One clamping jaw, 200,000 a year, must press any bare conductor from 3.25 to 14.6 mm onto the base of an outdoor 100 A connector, even a single one, and hold it against a pull of 200 N. An M10 stud stands 42.5 mm above the base's floor and carries an 18.1 mm lock washer, 2.2 mm thick, and a nut 8.4 mm high. The conductors run parallel, one on each side of the stud; a lip 16.4 mm from its axis and 4.5 mm high shuts in those up to 7 mm, and a lip 19.5 mm away and 12 mm high the larger ones.

The wide range of conductors decides the shape. The jaw is a half-round bronze block, 31 × 30 mm and 14.5 mm high, sand cast and tinned, with no machining.

- **Two vees:** 12.5 mm either side of the stud, with 30° flanks. The shallow one, 2.2 mm deep, takes 3.25 to 7 mm. In the 4 mm deep one a 3.25 mm conductor would lie loose, and the jaw would sit on the floor without gripping. The deep one takes up to 14.6 mm, which lifts the jaw about 12 mm. With washer and nut that needs 37 mm of the stud's 42.5.
- **Dome and slot:** on a single conductor the jaw tilts. The slot, 11.5 × 22 mm, lets it rock on the stud, and the washer bears on the 16.5 mm radius dome. An 8 mm flat on top seats the washer when the jaw is level.
- **Casting:** the mould parts at half length and draws along the vees with 1° draft, so only the slot needs a core.

CAD program (CadQuery, mm):

```python
"""Jaw. A half-round dome, with a flat for the lock washer and a vee under each edge."""

from math import radians, sqrt, tan
import cadquery as cq

CAST_DRAFT = 1
JAW_R = 16.5
JAW_W = 31
JAW_L = 30
JAW_H = 14.5
JAW_FLAT = 8
JAW_EDGE = 3
GROOVE_X, GROOVE_DEPTHS, GROOVE_SLOPE = 12.5, (2.2, 4), 30  # two vees; conductors over 7 mm go in the deep one
JAW_SLOT, JAW_SLOT_X = (10.5, 11.5), 1.5  # on its dome and slot the jaw rocks down onto a single conductor


def outline(corners):
    """A face through corners (x, y, radius)."""
    points = [c[:2] for c in corners]
    face = cq.Sketch().polygon(points + points[:1])
    for x, y, radius in corners:
        if radius:
            face = face.vertices(cq.selectors.NearestToPointSelector((x, y, 0))).fillet(radius).reset()
    return face


def drafted(side, half, edge=0):
    """A side view, drawn both ways from the parting plane y = 0, with an edge radius."""
    slab = cq.Workplane("XZ").placeSketch(side).extrude(half, taper=CAST_DRAFT)
    if edge:
        slab = slab.edges("<Y").fillet(edge)
    return slab.mirror("XZ", union=True)


def jaw_slot():
    length, width = JAW_SLOT
    return (
        cq.Workplane("XY")
        .center(JAW_SLOT_X, 0)
        .slot2D(length + width, width)
        .extrude(2 * JAW_H, both=True)
    )


proud = JAW_SLOT[1] / 2 * tan(radians(CAST_DRAFT))  # flat and sole bear at the slot's edges
top, flank, half = JAW_H + proud, tan(radians(GROOVE_SLOPE)), JAW_W / 2
shallow, deep = (
    [
        (half, top, 0),
        (half, depth - (half - GROOVE_X) * flank, 0.8),
        (GROOVE_X, depth, 1.2),
        (GROOVE_X - depth / flank, -proud, 1.5),
    ]
    for depth in GROOVE_DEPTHS
)
dome = cq.Sketch().push([(0, top - sqrt(JAW_R**2 - JAW_FLAT**2 / 4))]).circle(JAW_R).reset()
jaw = (
    drafted(dome, JAW_L / 2, JAW_EDGE)
    .intersect(drafted(outline(deep + [(-x, z, r) for x, z, r in shallow[::-1]]), JAW_L / 2 + 1))
    .cut(jaw_slot())
)

result = jaw
```
